- Lower plate of a small vertical lift; it sets the guide rods parallel and fixes the lift to a sheet-metal floor.
- Datum: axis of the lifted column, floor's top face.
- Rods: 8 h6 at (±24, 37), ends tapped M3.
- Lead screw: 625 bearing (5 x 16 x 5) at (0, 52).
- Upright, standing at z 6: M4 threads at (-4, 76), (14, 76); 3 mm dowels, 4 proud, at (-14, 76), (24, 76).
- Motor on four M3 posts, 31 square about (-59, 52); it moves 5 toward the screw and 1 away, for its belt.
- Floor: 4.2 mm pins, 4.5 high, at (-59, 48), (42, 48); M4 screws at (-59, 35), (-59, 74), (42, 36), (42, 60); a nut, 7.9 across and 2 high, at (-72, 52).
- A 45 mm pulley on the column comes down to z 1.3: stay behind y 25.
- Load: 80 N along the screw.
- Yearly need: 100.

What matters is that rods, screw and upright stand true to one another, so every seat is bored from above in one set-up. The underside then needs only facing and sinking. Aluminium 6061, 6 mm thick, suits that and takes the M4 threads from the floor.

The rods sit 2.5 mm deep and are drawn down by countersunk M3 screws. The screw's bearing has a 5 mm deep press seat; a 13 mm hole below clears its inner ring and leaves a 1 mm ledge under the outer one.

Dowels and floor pins each get one round hole and one slot, so an error in their pitch cannot jam or twist the plate. The motor's slots run 6 mm, with 4 mm deep sinks that hide the screw heads from the floor. A 9 mm hole clears the nut.

The outline is 134 x 53 mm. Its front edge at y 29 passes 6.5 mm behind the pulley.

The part in CadQuery (millimetres):

```python
"""Foot plate."""

import math
import cadquery as cq

FEET = [(0, -77), (-92, 209), (92, 209)]
PILOT_HOLE = 4.4
PILOT_FLOAT = 2
NEMA_PITCH = 31
BELT_PITCH = 2
BELT_SLACK, BELT_TAKE_UP = 5, 1  # a motor slides in until its belt passes over the flange, and out to tighten it
BELT_SLOT = BELT_SLACK + BELT_TAKE_UP
MOTOR_PULLEY = (20, 5, 16, 16, 7)  # teeth, bore, flange, hub, hub length
SCREW_PULLEY = (20, 8, 16, 16, 7)
LIFT_BELT = 79


def centre_distance(belt, big, small):
    step = (big[0] - small[0]) * BELT_PITCH / (2 * math.pi)
    straight = BELT_PITCH * (belt - (big[0] + small[0]) / 2) / 2
    distance = straight
    for _ in range(20):
        lean = math.asin(step / distance)
        distance = (straight - step * lean) / math.cos(lean)
    return distance


def motor_holes(x, y):
    return [(x + a * NEMA_PITCH / 2, y + b * NEMA_PITCH / 2) for a, b in ((-1, -1), (1, -1), (1, 1), (-1, 1))]


def slid(spots, inward):
    """Middles of a motor's slots; inward is 1 or -1, the way along x that slackens its belt."""
    return [(x + inward * (BELT_SLACK - BELT_TAKE_UP) / 2, y) for x, y in spots]


COLUMN = (-20, 157)
FRAME = 6
ROD_D = 8
ROD_SEAT = 2.5
RODS = [(-24, 37), (24, 37)]
LEAD_SCREW = (0, 52)
UPRIGHT_SCREWS, UPRIGHT_DOWELS = [(-4, 76), (14, 76)], [(-14, 76), (24, 76)]
PIN_EASY = 3.02
DOWEL_FLOAT = 1  # the plate takes the upright's two dowels in a hole and a slot
FRAME_SCREWS, FRAME_PINS = [(-59, 35), (-59, 74), (42, 36), (42, 60)], [(42, 48), (-59, 48)]
LIFT_MOTOR = (-centre_distance(LIFT_BELT, SCREW_PULLEY, MOTOR_PULLEY), LEAD_SCREW[1])
POST_SINK = 4
SCREW_BEARING = (5, 16, 5, 8.5)
SCREW_SEAT = SCREW_BEARING[1] - 0.015
CLEARANCE = {3: 3.4, 4: 4.5}
COUNTERSINK = {3: 6.72, 4: 8.96}
LEAD_IN = 0.3
FOOT_PLATE, CORNER = [(-82, 29), (52, 29), (52, 82), (-82, 82)], 3


def underneath(spots):
    """Spots as seen on the bottom face, where y is reversed."""
    return [(x, -y) for x, y in spots]


BEARING_RELIEF = 13  # clears the inner ring
POST_SLOTS, POST_SINK_D = slid(motor_holes(*LIFT_MOTOR), 1), 6
FOOT_NUT, FOOT_NUT_HOLE = (FEET[1][0] - COLUMN[0], FEET[1][1] - COLUMN[1]), 9  # clears the left rear foot's nut

# plate with the seats of the rods, the screw's bearing and the dowels
plate = (
    cq.Workplane("XY")
    .polyline(FOOT_PLATE).close()
    .extrude(FRAME)
    .edges("|Z").fillet(CORNER)
    .faces(">Z").workplane(origin=(0, 0, FRAME))
    .pushPoints(RODS).circle(ROD_D / 2).cutBlind(-ROD_SEAT)
    .pushPoints([LEAD_SCREW]).circle(SCREW_SEAT / 2).cutBlind(-SCREW_BEARING[2])
    .pushPoints([LEAD_SCREW]).circle(BEARING_RELIEF / 2).cutThruAll()
    .pushPoints(UPRIGHT_DOWELS[:1]).circle(PIN_EASY / 2).cutThruAll()
    .pushPoints(UPRIGHT_DOWELS[1:]).slot2D(DOWEL_FLOAT + PIN_EASY, PIN_EASY).cutThruAll()
)

# lead-in at the mouth of every seat, but not round the plate's outline
plate = (
    plate.faces(">Z")
    .edges(cq.selectors.BoxSelector((-80, 31, FRAME - 1), (50, 80, FRAME + 1)))
    .chamfer(LEAD_IN)
)

# plain holes and slots
plate = (
    plate.faces(">Z").workplane(origin=(0, 0, FRAME))
    .pushPoints([FOOT_NUT]).circle(FOOT_NUT_HOLE / 2).cutThruAll()
    .pushPoints(FRAME_SCREWS).circle(4 / 2).cutThruAll()
    .pushPoints(FRAME_PINS[:1]).circle(PILOT_HOLE / 2).cutThruAll()
    .pushPoints(FRAME_PINS[1:]).slot2D(PILOT_FLOAT + PILOT_HOLE, PILOT_HOLE).cutThruAll()
    .pushPoints(POST_SLOTS).slot2D(BELT_SLOT + CLEARANCE[3], CLEARANCE[3]).cutThruAll()
)

# countersunk screws and sunk posts, from underneath
plate = (
    plate.faces("<Z").workplane(origin=(0, 0, 0))
    .pushPoints(underneath(RODS)).cskHole(CLEARANCE[3], COUNTERSINK[3], 90)
    .pushPoints(underneath(UPRIGHT_SCREWS)).cskHole(CLEARANCE[4], COUNTERSINK[4], 90)
    .pushPoints(underneath(POST_SLOTS)).slot2D(BELT_SLOT + POST_SINK_D, POST_SINK_D).cutBlind(-POST_SINK)
)

result = plate
```
